- Common conductor of a surge arrester: joins three varistors, a gas tube and the neutral busbar's clip.
- Datum: X from the middle busbar, Y forwards from 10 mm behind the bars' fronts, Z from the case's outer side face.
- Ceramic varistors 34 (X) x 44 (Y) at X 40, 0, -40, Y 50; gas tube 24 mm across at X -76, Y 50. All have their rear faces at Z 25.9, to be soldered.
- Neutral clip: flat face at Y 23.2, X 80, Z 2.2 to 12.6, facing the bar; to be welded.
- Case floor at Z 27.7, with 2.7 mm pegs at X 66 and -20, Y 50. Ribs at X ±60 leave a gap from Y 41.5 to 56.5.
- Surge: 7.5 kA from each branch, 30 kA in all at the gas tube; about 16 mm² of copper wanted.
- Varistors heat by about 100 K in a surge.
- 30,000 a year.

Between the varistors and the floor there is 1.8 mm. Copper 1.2 mm thick fits with room for solder and tolerance, and one stamping avoids joints between the branches.

The neck is 14 mm wide to pass the ribs, which gives 16.8 mm². The two 3 mm peg holes cut it to 13 mm² locally, a short stretch that I accept for the location they give.

Copper expands more than the ceramic. Behind each varistor the plate therefore has three fingers 7 mm wide at 9 mm pitch on each side of the neck, which can give a little where one solid pad would pull on the disc. The gas tube gets a plain pad of 20 x 18 mm.

At the neutral end a leg 13.5 mm wide, 16 mm², bends through 90° and runs under the clip's face for the weld. The part is blanked in a compound die, bent, and tinned.

The model, in CadQuery:

```python
"""Neutral link."""

import cadquery as cq

WALL = 1.8
PITCH = 40
BARS = [k * PITCH for k in (2, 1, 0, -1, -2)]
NEUTRAL, *PHASES, _ = BARS
BODY_W = 29.5
FLOOR = BODY_W - WALL
LINK_T = 1.2
LINK_R = 1.6
LINK_Y = 22
LINK_TIP = 3
NOSING = 1
NEUTRAL_LEG_W = 13.5
VARISTOR_Y = 50
PAD, PAD_PITCH, TUBE_PAD, NECK, PEG_D = (7, 34), 9, 20, (42, 56), 3  # three fingers behind each varistor
EARTH_TUBE_X = -76
STACK_PLAY = 0.5
NEUTRAL_Z = FLOOR - STACK_PLAY - LINK_T  # the plate's face that is soldered to the varistors and the gas tube
BRIDGE_Y = LINK_Y + LINK_T
PEGS = [(x, VARISTOR_Y) for x in (66, -PITCH / 2)]

LEG_Y = BRIDGE_Y + LINK_R
PAD_EDGE = [
    (bar + k * PAD_PITCH + side * PAD[0] / 2, out)
    for bar in PHASES
    for k in (1, 0, -1)
    for side, out in ((1, False), (1, True), (-1, True), (-1, False))
]
NEUTRAL_LEG = NEUTRAL - NEUTRAL_LEG_W / 2, NEUTRAL + NEUTRAL_LEG_W / 2
NEUTRAL_PLATE = [  # fingers behind each varistor, a pad behind the gas tube
    (NEUTRAL_LEG[1], LEG_Y),
    (NEUTRAL_LEG[1], NECK[1]),
    *((x, VARISTOR_Y + PAD[1] / 2 if out else NECK[1]) for x, out in PAD_EDGE),
    (EARTH_TUBE_X + TUBE_PAD / 2, NECK[1]),
    (EARTH_TUBE_X + TUBE_PAD / 2, VARISTOR_Y + TUBE_PAD / 2),
    (EARTH_TUBE_X - TUBE_PAD / 2, VARISTOR_Y + TUBE_PAD / 2),
    (EARTH_TUBE_X - TUBE_PAD / 2, NECK[0]),
    *((x, VARISTOR_Y - PAD[1] / 2 if out else NECK[0]) for x, out in reversed(PAD_EDGE)),
    (NEUTRAL_LEG[0], NECK[0]),
    (NEUTRAL_LEG[0], LEG_Y),
]

plate = (
    cq.Workplane("XY", origin=(0, 0, NEUTRAL_Z))
    .polyline(NEUTRAL_PLATE)
    .close()
    .extrude(LINK_T)
    .edges("|Z and (not <Y)")
    .fillet(0.9)
    .pushPoints(PEGS)
    .circle(PEG_D / 2)
    .cutBlind(LINK_T)
)

# the leg, bent down from the plate, its tip's corners rounded
leg = (
    cq.Workplane("YZ", origin=(NEUTRAL_LEG[0], 0, 0))
    .moveTo(LEG_Y + 1, NEUTRAL_Z + LINK_T)
    .lineTo(LEG_Y, NEUTRAL_Z + LINK_T)
    .tangentArcPoint((LINK_Y, NEUTRAL_Z - LINK_R), relative=False)
    .lineTo(LINK_Y, LINK_TIP)
    .lineTo(BRIDGE_Y, LINK_TIP)
    .lineTo(BRIDGE_Y, NEUTRAL_Z - LINK_R)
    .tangentArcPoint((LEG_Y, NEUTRAL_Z), relative=False)
    .lineTo(LEG_Y + 1, NEUTRAL_Z)
    .close()
    .extrude(NEUTRAL_LEG_W)
    .edges("|Y and <Z")
    .fillet(NOSING)
)

result = plate.union(leg)
```
